At the end of a gear puller's forcing screw sits a small tip that centres on the shaft and rubs against it as the screw turns.

- Seat in the screw: ground bore 6.00 mm in diameter, 12 mm deep, mouth chamfered to 6.5 mm, in a flat end face 16 mm across
- The screw's steel yields at about 900 MPa
- The tip must pass through a tapped hole with a 17 mm bore
- Shaft ends have 60 degree centre holes with mouths from 4.25 to 6.7 mm
- Thrust: 9.8 kN in use, 31 kN in an overload
- It must stay in the screw when the tool is lifted away
- Quantity: 10,000 a year

Rubbing under 9.8 kN calls for a hard piece. I turn it from 42CrMo4 bar, harden it to about 52 HRC, zinc plate it mechanically, by tumbling, and grind the shank last. An electrolytic zinc bath could charge steel this hard with hydrogen and crack it under load, and zinc left on the shank would tighten the press fit.

The body is 11 mm across, well inside the 17 mm bore. Its shoulder bears on the screw from 6.5 to 11 mm, an area of 62 mm², so the overload presses about 500 MPa on steel that yields at 900.

The 60 degree cone is 4.5 mm at its base. In the smallest centre hole it first seats with the flat face 0.2 mm off the shaft; under load a soft shaft yields until the flat lands. In wider mouths the flat carries the thrust and the cone only locates loosely.

The shank is 6.02 mm, a 0.02 mm press fit, and 9 mm long, so it stops short of the bottom of the seat. A tapered end starts it straight. A groove down to 5.5 mm at the shoulder lets the grinding wheel run out, so the shoulder can seat flat.

CAD program (CadQuery, mm):

```python
"""Tip."""

from math import radians, sqrt, tan
import cadquery as cq

SEAT_D = 6
TIP_D, TIP_L, TIP_CHAMFER = 11, 7, 0.4
CONE_D, CONE_ANGLE = 4.5, 60  # enters a DIN 332 centre hole
CONE_L = CONE_D / 2 / tan(radians(CONE_ANGLE / 2))
SHANK_D, SHANK_L, SHANK_LEAD = SEAT_D + 0.02, 9, 0.5  # a press fit, ground on both pieces
RELIEF_D, RELIEF_R = 5.5, 0.5  # run-out for the grinding wheel

r, shank, relief = TIP_D / 2, SHANK_D / 2, (RELIEF_D / 2 + RELIEF_R, RELIEF_R)
relief_top = relief[1] + sqrt(RELIEF_R**2 - (relief[0] - shank) ** 2)  # where the run-out meets the shank

result = (
    cq.Workplane("XZ")
    .moveTo(0, -TIP_L - CONE_L)
    .lineTo(CONE_D / 2, -TIP_L)
    .lineTo(r - TIP_CHAMFER, -TIP_L)
    .lineTo(r, TIP_CHAMFER - TIP_L)
    .lineTo(r, 0)
    .lineTo(relief[0], 0)
    .threePointArc((RELIEF_D / 2, relief[1]), (shank, relief_top))
    .lineTo(shank, SHANK_L - 2 * SHANK_LEAD)
    .lineTo(shank - SHANK_LEAD, SHANK_L)
    .lineTo(0, SHANK_L)
    .close()
    .revolve(360, (0, 0, 0), (0, 1, 0))
)
```
